The trip latch of a circuit breaker, 4 mm thick, swings on a 7.9 mm pin midway between two frames whose inner faces stand 50 mm apart. One of these parts on each side keeps it in the middle, because its tip must meet a notch in a half-shaft and may wander by no more than 0.5 mm either way. A crank's eye passes 7.7 mm from the pin's axis, and at a fault's peak the latch bends the pin with an estimated 1.5 kN, still to be tested; 8,000 spacers are needed a year.

Clips beside the latch could hold it too, but their grooves would cut the pin where it bends most. Going from 7.9 to 6 mm raises the stress there by (7.9 / 6)³ = 2.3 times. Two loose tubes leave the pin whole between the frames.

Between latch and frame there are 25 - 2 = 23 mm. Each tube is 22.8 mm long, so the latch swings freely and can shift by 0.2 mm either way, less than half of what the notch allows.

The 8 mm bore slides over the pin with 0.1 mm to spare. Outside, 9.6 mm leaves a wall of 0.8 mm, enough for a part that only keeps distance, and stays 2.9 mm clear of the crank.

The tubes are turned and drilled from free-cutting steel bar, which suits a long bore with a thin wall, and then zinc-plated.

The model, in OpenSCAD:

```openscad
// Latch spacer. Two keep the trip latch in the middle, so that its pin needs no groove where it bends most.

$fn = 96;

FRAME_X = 25;

bore = 8;
outside = 9.6;
length = FRAME_X - 2.2;
edge = 0.3;

// A turned tube along z, with both ends chamfered on the outside.
rotate_extrude()
    polygon([
        [bore / 2, 0],
        [outside / 2 - edge, 0],
        [outside / 2, edge],
        [outside / 2, length - edge],
        [outside / 2 - edge, length],
        [bore / 2, length]
    ]);
```
